- Sliding cap on each side of a gate valve's wedge; it runs in a groove of the body and carries the water's thrust while the wedge is off its seat.
- Datum: pipe axis (Y) crosses stem axis (Z), valve shut; this is the +X side.
- Groove: epoxy-coated iron, 15 mm wide inside the coat, from x = 58 to its floor at x = 67.75.
- Iron tongue inside the shoe: 8 mm thick, 40 mm long, centred on z = −8, tip at x = 64.
- Rubber is moulded round tongue and shoe together and must bond the two.
- 6.3 kN along the pipe; 102 mm of travel, about 1,000 cycles.
- Water to 70 °C, with some sand.
- Two to a valve: 8,000 a year.

Iron on epoxy would scrape the groove bare, so the sliding face is plastic. PA6 is tough, slides on epoxy and can be injection moulded at 8,000 a year with no further work.

The shoe is a cap 14 mm wide and 46 mm long, reaching x = 67. It has 0.5 mm of play a side in the groove, which also leaves room for the nylon to take up water. About 7.5 × 42 mm of its flank bears, so 6.3 kN makes a mean of 20 MPa.

Walls are 2 mm. Inside, three cross ribs at 13 mm pitch and one lengthwise rib, each 2.5 mm wide, sit directly on the iron and fix the shoe's position in the rubber mould. Between them 1 mm beds stay open for rubber to flow in and bond.

The outer edges are rounded, and 0.6° of draft lets the cap leave its mould.

CAD program (FreeCAD, mm):

```python
"""Guide shoe."""

import math

import FreeCAD as App
import Part
from FreeCAD import Vector

SHOE_IN, SHOE_OUT, SHOE_W, SHOE_L, SHOE_Z, SHOE_DRAFT = 55.5, 67, 14, 46, -8, 0.6  # centred on the water's thrust as the wedge unseats
SHOE_WALL, SHOE_BED, SHOE_RIB, SHOE_RIB_PITCH, TONGUE_ROOT = 2, 1, 2.5, 13, 44


def outline(x, width, length, r):
    """A rectangle with rounded corners, square to X."""
    y, z = width / 2, length / 2
    m = r * (1 - math.sqrt(0.5))  # from the sides to the middle of a corner arc
    curves = [
        Part.LineSegment(Vector(x, r - y, -z), Vector(x, y - r, -z)),
        Part.Arc(Vector(x, y - r, -z), Vector(x, y - m, m - z), Vector(x, y, r - z)),
        Part.LineSegment(Vector(x, y, r - z), Vector(x, y, z - r)),
        Part.Arc(Vector(x, y, z - r), Vector(x, y - m, z - m), Vector(x, y - r, z)),
        Part.LineSegment(Vector(x, y - r, z), Vector(x, r - y, z)),
        Part.Arc(Vector(x, r - y, z), Vector(x, m - y, z - m), Vector(x, -y, z - r)),
        Part.LineSegment(Vector(x, -y, z - r), Vector(x, -y, r - z)),
        Part.Arc(Vector(x, -y, r - z), Vector(x, m - y, m - z), Vector(x, r - y, -z)),
    ]
    return Part.Wire([curve.toShape() for curve in curves])


def tongue(less, corner, edge, root=TONGUE_ROOT):
    """The guide on the wedge's +X side, so much smaller all round than the outside of its shoe."""
    width, length = SHOE_W - 2 * less, SHOE_L - 2 * less
    tip = SHOE_OUT - less
    draft = (tip - root) * math.tan(math.radians(SHOE_DRAFT))
    block = Part.makeLoft(
        [
            outline(root, width, length, corner),
            outline(tip, width - 2 * draft, length - 2 * draft, corner - draft),
        ],
        True,
        True,
    )
    tip_edges = [e for e in block.Edges if e.BoundBox.XMin > tip - 0.1]
    return block.makeFillet(edge, tip_edges)


def iron_tongue():
    return tongue(SHOE_WALL + SHOE_BED, 3.5, 2)


def shoe_outside():
    return tongue(0, 2, 1.5, SHOE_IN)


def rib(length):
    """A rib along Z, thinner towards the root of the tongue."""
    depth = SHOE_OUT - TONGUE_ROOT
    outer = SHOE_RIB / 2
    inner = outer - depth * math.tan(math.radians(SHOE_DRAFT))
    profile = Part.makePolygon([
        Vector(TONGUE_ROOT, -inner, -length / 2),
        Vector(SHOE_OUT, -outer, -length / 2),
        Vector(SHOE_OUT, outer, -length / 2),
        Vector(TONGUE_ROOT, inner, -length / 2),
        Vector(TONGUE_ROOT, -inner, -length / 2),
    ])
    return Part.Face(profile).extrude(Vector(0, 0, length))


def make_guide_shoe():
    """A cap whose ribs sit on the iron tongue; rubber fills the beds between them and bonds it."""
    beds = tongue(SHOE_WALL, 2.5, 2).cut(rib(SHOE_L))
    cross_rib = rib(SHOE_W).rotated(Vector(0, 0, 0), Vector(1, 0, 0), 90)
    for z in (-SHOE_RIB_PITCH, 0, SHOE_RIB_PITCH):
        beds = beds.cut(cross_rib.translated(Vector(0, 0, z)))
    shoe = shoe_outside().cut(beds).cut(iron_tongue()).removeSplitter()
    return shoe.translated(Vector(0, 0, SHOE_Z))


result = make_guide_shoe()
Part.show(result)
```
